- Joins two slide bodies back to back at right angles. Datum: plate centre, underside at z = 0.
- Lower body: 57 mm wide, along y. M3 threads at x ±24.5, y ±31.5; 4 mm dowels at x ±24.5, y -5.25.
- Upper body: 57 mm wide, along x. M3 threads at x -16 and 20, y ±21; 4 mm dowels at x 1.25, y ±24.5.
- Each dowel stands 2.8 mm out of its body.
- The upper body is screwed on first; the pair is then screwed down from above.
- A lead with a 3.5 × 7.5 mm plug, long side along x, comes up from the lower body at x 5.2, y 29.9.
- A motor stands on the lower body from y = 34.5, x ±19.5. It floats 0.25 mm each way, to set its gear mesh before the plate goes on.
- Carries about 1.8 kg, 0.5 kg of it 118 mm out along -x.
- 300 a year, indoors.

The dowels stand 2.8 mm out on both sides, so a 3 mm plate with through holes just houses them. It is milled from 6061-T6.

The plate is 57 mm wide like the bodies and 68 mm long. That brings the four corner screws outside the upper body, where their 5.5 mm heads clear its side by 0.25 mm and reach 0.25 mm past the plate's ends. It leaves 0.5 mm to the motor, and still 0.25 mm when the motor is set 0.25 mm toward the plate. A 68.6 mm plate would carry the heads whole, but a motor set that way would foul its edge by 0.05 mm. The screws of the upper body come from below. Their button heads sink into 1.8 mm counterbores, so the lower body lies flat. That leaves only 1.2 mm under each head.

Each dowel pair gets one round 4.03 mm hole and one slot 1.6 mm longer, pointing at the first. The round hole fixes the place and the slot the angle, and an error in the pin spacing does no harm. A notch 12 mm wide and 6.3 mm deep in the edge lets the lead through with its plug on.

The model, in CadQuery:

```python
"""Cross plate."""

import cadquery as cq

CLEAR = {2: 2.4, 2.5: 2.9, 3: 3.4}
BUTTON_SEAT = (6.5, 1.8)  # counterbore for an M3 button head
LEAD_IN = 0.3
SLIP = 0.03
DOWEL_SLOT = 1.6  # the second dowel of a pair stands in a slot, so much longer than wide
BASE = 70
WIDTH = 57
TABLE_TAIL = -13
CROSS_X, CROSS_Y = (3, 66), 24.5
MOUNT_X, MOUNT_Y, DOWEL_X, DOWEL_Y, DOWEL_D = (12, 24, 34.5, 48), 21, 29.25, 24.5, 4
LIMIT_SOCKET = (64.4, 5.2)
X_OFF = -2
CROSS_T, CROSS_L, CROSS_NOTCH = 3, 68, (12, 6.3)  # the length clears the motor wherever it is set; the notch passes the sensor lead
X_TAIL = -BASE / 2 - TABLE_TAIL - X_OFF
Y_TAIL = -28
Y_MID = X_TAIL + sum(CROSS_X) / 2


def spots(xs, ys):
    return [(x, y) for x in xs for y in ys]


def both(size):
    return (-size, size)


CROSS_CORNERS = spots(both(CROSS_Y), both((CROSS_X[1] - CROSS_X[0]) / 2))
CROSS_SUNK = spots([Y_TAIL + x for x in MOUNT_X[::3]], both(MOUNT_Y))
CROSS_DOWELS = [spots([Y_TAIL + DOWEL_X], both(DOWEL_Y)), spots(both(DOWEL_Y), [X_TAIL + DOWEL_X - Y_MID])]

# Plate with the reamed hole for the first dowel of each pair, led in from both sides
plate = (
    cq.Workplane("XY")
    .box(WIDTH, CROSS_L, CROSS_T, centered=(True, True, False))
    .pushPoints([first for first, second in CROSS_DOWELS])
    .circle((DOWEL_D + SLIP) / 2)
    .cutBlind(CROSS_T)
    .edges("%CIRCLE")
    .chamfer(LEAD_IN)
)

# For the second dowel of each pair, a slot that points at the first
for (first, second), angle in zip(CROSS_DOWELS, (90, 0)):
    plate = (
        plate.pushPoints([second])
        .slot2D(DOWEL_SLOT + DOWEL_D + SLIP, DOWEL_D + SLIP, angle)
        .cutBlind(CROSS_T)
    )

# Screw holes, the sunk ones counterbored from below
plate = (
    plate.pushPoints(CROSS_CORNERS + CROSS_SUNK)
    .circle(CLEAR[3] / 2)
    .cutBlind(CROSS_T)
    .pushPoints(CROSS_SUNK)
    .circle(BUTTON_SEAT[0] / 2)
    .cutBlind(BUTTON_SEAT[1])
)

# Notch, open at the edge of the plate
notch = (
    cq.Workplane("XY")
    .box(CROSS_NOTCH[0], 2 * CROSS_NOTCH[1], CROSS_T, centered=(True, True, False))
    .edges("|Z")
    .fillet(3.2)
    .translate((LIMIT_SOCKET[1], CROSS_L / 2, 0))
)

result = plate.cut(notch)
```
